Two fork shells of a ladder hinge are held together by one permanent axle, which must never pinch the parts that turn between them.

- Datum: the hinge's mid-plane, z = 0. The shells are 2.28 mm thick, with outer faces at z = 7.5 and −7.5.
- Holes: 10.1 mm in the upper shell, 8.1 mm in the lower. The flat seat round each is 18 mm across.
- Between the shells stands a bush, 10.44 mm long with a 10.1 mm bore. It must not be swelled, since other parts turn on it.
- A locked hinge puts 3.9 kN across the axle at each shell.
- Neither end may reach more than 17 mm from the mid-plane.
- It is closed from the lower side after everything is stacked.
- Quantity: 180,000 a year, used outdoors.

Two hole sizes allow a shouldered rivet, and the shoulder is what protects the hinge. The 10 mm shank runs through the upper shell and the bush and stops at the lower shell's inner face, z = −5.22. Only an 8 mm tail goes on through. Closing it clamps the lower shell against shoulder and bush, at a fixed distance from the head.

The tail is spun over, not pressed, because spinning needs far less force and so doesn't swell shank or bush. The closed end is a dome 12 mm across and 3 mm high. The factory head is 17.5 mm across, just inside the flat seat, and 6 mm high, so it ends at z = 13.5.

Cold-headed C10C is soft enough to spin, and strong enough: the tail's shear is 3,900 / 50.3 = 78 MPa. Zinc plating protects it outdoors.

The part in OpenSCAD (millimetres):

```openscad
// Pivot rivet. A shoulder rivet, as set: only its small tail is spun over, so that neither its shank nor the bush swells.

$fn = 96;

FORK_T = 2.28;
RIM_Z = 7.5;
PIVOT_D = 10;  // the rivet's shoulder bears on the lower shell
PIVOT_TAIL_D = 8;
PIVOT_HEAD_D = 17.5;
PIVOT_HEAD_H = 6;
SPUN_D = 12;
SPUN_H = 3;
BUSH_Z = RIM_Z - FORK_T;

// Radius and height above the rim of the points along a dome's arc, from its top to its rim.
function dome_arc(d, h, n = $fn / 4) =
    let (r = (d^2 / 4 + h^2) / (2 * h), a = 2 * atan2(h, d / 2))
    [for (i = [0 : n]) [r * sin(a * i / n), h - r * (1 - cos(a * i / n))]];

head = [for (p = dome_arc(PIVOT_HEAD_D, PIVOT_HEAD_H)) [p[0], RIM_Z + p[1]]];
spun = [for (p = dome_arc(SPUN_D, SPUN_H)) [p[0], -RIM_Z - p[1]]];

rotate_extrude()
    polygon(concat(
        head,
        [
            [PIVOT_D / 2, RIM_Z],
            [PIVOT_D / 2, -BUSH_Z],
            [PIVOT_TAIL_D / 2, -BUSH_Z],
            [PIVOT_TAIL_D / 2, -RIM_Z]
        ],
        [for (i = [len(spun) - 1 : -1 : 0]) spun[i]]
    ));
```
